- Closes either end of a camera robot's carriage; one shape serves both ends.
- Datum: carriage middle y = 0, deck top z = 0.
- Stands on the deck between side walls whose inner faces are at y = ±507.
- Hood: lower edge at z = 251, its lip outside the wall, M5 screws at y = −460, 0, 460, z = 238.
- Buffers: bosses of 60 diameter at y = ±375, z = 56, 8 kN each. Behind them end girders 10 thick, 171 high, at y = ±375.
- Fan inside at y = −442, z = 166: bore 88, hub 42, M4 threads at ±41.25 both ways. It blows outward.
- Outside, a box 640 by 106 inside, centred at y = 0, z = 166, takes cable loops from within.
- 50 a year; crew stand close by.

The buffers look like the hard load, but each boss sits straight in front of a girder, so 8 kN passes through the wall as pressure. That lets the wall be 5 mm S235 plate, laser-cut, 1,014 by 247. Its top stays 4 below the hood's edge, and the hood's M5 threads go through the full 5 mm.

The fan blows through eight slots, 6 wide at 11 pitch, cut to the fan's round. Fingers stay out, and about 33 cm² is open, 25 of it in front of the 47 cm² between the fan's hub and bore.

A window of 580 by 76 opens into the outer box for the cables. It leaves 30 at the ends and 15 above and below inside the box's walls. Outline, window and slots are chamfered 0.5 on both faces.

All holes go right through, so the same plate fits both ends without being turned round.

The model, in FreeCAD:

```python
"""End wall, drawn flat: x is the brief's y, and y is the height above the floor, with the deck's top at 279."""

import math
import FreeCAD as App
import Part
from FreeCAD import Vector

CLEAR = {3: 3.4, 4: 4.5, 5: 5.5, 6: 6.6, 8: 9, 10: 11, 12: 13.5, 16: 17.5, 20: 22}
SKIM = 0.5  # taken off seats and mounting faces after welding
SCREW_HOLE = 21  # smaller holes in a plate take screws or pins, and keep their edge
EDGE_BREAK = 0.5
TUBE_D = 140
TUBE_Z = 121
SEAT_H = 21 - SKIM
RAIL_Z = TUBE_Z + TUBE_D / 2 + SEAT_H
BLOCK_H = 48
CAR_Y = 512
WALL_T = 5
DECK_T = 20
DECK_Z = RAIL_Z + BLOCK_H - SKIM
DECK_TOP = DECK_Z + DECK_T
WALL_TOP = 526
HOOD_LIP_SCREWS = (-460, 0, 460)
HOOD_SCREW_Z = 517
NOSE, NOSE_Z = (640, 106, 58), 445
AIR_WAY_Y = 442  # air comes in through the deck between girder and wall
FAN_BORE, FAN_HOLES, FAN_Z = 88, (41.25, 41.25), 445  # one at each end of that bay blows it out through the end wall
GRILLE_W, GRILLE_PITCH, GRILLE_SLOTS = 6, 11, 8


def corners(x, y, centre=(0, 0)):
    return [(centre[0] + sx * x, centre[1] + sy * y) for sx, sy in ((1, 1), (-1, 1), (-1, -1), (1, -1))]


def block(x, y, z):
    return Part.makeBox(x[1] - x[0], y[1] - y[0], z[1] - z[0], Vector(x[0], y[0], z[0]))


def rounded(w, h, r, centre=(0, 0)):
    """A block through the wall, with round corners."""
    x, y = centre
    box = block((x - w / 2, x + w / 2), (y - h / 2, y + h / 2), (0, WALL_T))
    upright = [e for e in box.Edges if abs(e.Vertexes[0].Z - e.Vertexes[1].Z) > WALL_T / 2]
    return box.makeFillet(r, upright)


def slot(x0, x1, y, width):
    """A level slot through the wall, with its end centres at x0 and x1."""
    r = width / 2
    a, b = Vector(x0, y - r, 0), Vector(x1, y - r, 0)
    c, d = Vector(x1, y + r, 0), Vector(x0, y + r, 0)
    wire = Part.Wire([
        Part.LineSegment(a, b).toShape(),
        Part.Arc(b, Vector(x1 + r, y, 0), c).toShape(),
        Part.LineSegment(c, d).toShape(),
        Part.Arc(d, Vector(x0 - r, y, 0), a).toShape(),
    ])
    return Part.Face(wire).extrude(Vector(0, 0, WALL_T))


def bores(d, at):
    return [Part.makeCylinder(d / 2, WALL_T, Vector(x, y, 0)) for x, y in at]


def break_edges(plate):
    """Chamfers a plate's outline and windows on both faces; its screw holes are left."""
    faces = sorted(plate.Faces, key=lambda f: f.CenterOfMass.z)
    edges = [e for face in (faces[0], faces[-1]) for wire in face.Wires if wire.Length > math.pi * SCREW_HOLE for e in wire.Edges]
    return plate.makeChamfer(EDGE_BREAK, edges)


y, z = -AIR_WAY_Y, FAN_Z
wall = block((WALL_T - CAR_Y, CAR_Y - WALL_T), (DECK_TOP, WALL_TOP), (0, WALL_T))
cuts = [rounded(NOSE[0] - 60, NOSE[1] - 30, 20, (0, NOSE_Z))]  # room for the cable loops
cuts += bores(5, [(v, HOOD_SCREW_Z) for v in HOOD_LIP_SCREWS])
for k in range(GRILLE_SLOTS):
    up = GRILLE_PITCH * (k - (GRILLE_SLOTS - 1) / 2)
    half = round(math.sqrt((FAN_BORE / 2) ** 2 - up**2) - GRILLE_W / 2)
    cuts.append(slot(y - half, y + half, z + up, GRILLE_W))
wall = break_edges(wall.cut(cuts))
wall = wall.cut(bores(CLEAR[4], corners(*FAN_HOLES, (y, z))))

result = wall
Part.show(result)
```
